- Carries a mixer's drive in front of the upright of its stand, and slides in a clamp to set the reach.
- Datum is the drive's vertical motor axis. A bracket behind it ends in a flat round face, 24 mm across and 86 mm from the axis, with an M12 hole 21 mm deep.
- The clamp takes a 16 mm rod in a V-jaw. The jaw must still grip it for 13 mm to each side of the upright's axis when the motor axis is 223 mm in front of the upright.
- Load: three times the hanging weight, 135 N, acting at the motor axis.
- It has to be tightened hard into the bracket without a tool marking the sliding surface.
- In sight, and wiped with ethanol.
- Quantity: 1,000 a year.

The reach fixes the length: 223 mm to the upright, plus 13 mm of grip behind it, less 86 mm of bracket, leaves 150 mm of 16 mm rod.

**Bending.** At the front of the jaw the load gives 135 × 210 = 28,400 N mm, or 28,400 / (π × 16³ / 32) = 71 MPa. The thinnest section is the 9.5 mm relief behind the thread. Even if it took the whole moment without help from the shoulder, it would see 135 × 86 / (π × 9.5³ / 32) = 138 MPa. Annealed 304 yields at about 190 MPa.

**Front end.** The M12 end is 18 mm long, so it stops 3 mm short of the hole's bottom. The 3 mm relief lets the 16 mm shoulder seat flat on the bracket.

**Rear end.** A 5 mm cross hole, 7 mm from the end, takes a bar for tightening, so no wrench has to grip the rod.

It is turned from 304 bar and polished, which suits ethanol and a sliding fit without a coating to wear off.

The model, in CadQuery:

```python
"""Arm. It lies along z, which points backward; z = 0 is the shoulder on the bracket's face, 86 mm behind the motor axis."""

import cadquery as cq

ROD_D = 16
ARM_L, ARM_THREAD, TOMMY_D, TOMMY_Z = 150, 18, 5, 143  # rear end, with a hole for the bar that tightens the arm
THREAD_D, NECK_D, NECK_L = 12, 9.5, 3

# threaded end, neck and rod
arm = (
    cq.Workplane("XY", origin=(0, 0, -ARM_THREAD))
    .circle(THREAD_D / 2)
    .extrude(ARM_THREAD - NECK_L)
    .faces("<Z")
    .edges()
    .chamfer(1.2)
    .faces(">Z")
    .workplane()
    .circle(NECK_D / 2)
    .extrude(NECK_L)
    .faces(">Z")
    .workplane()
    .circle(ROD_D / 2)
    .extrude(ARM_L)
    .faces(">Z")
    .edges()
    .chamfer(1)
)

tommy_hole = (
    cq.Workplane("XZ", origin=(0, 0, TOMMY_Z))
    .circle(TOMMY_D / 2)
    .extrude(ROD_D, both=True)
)

result = arm.cut(tommy_hole)
```
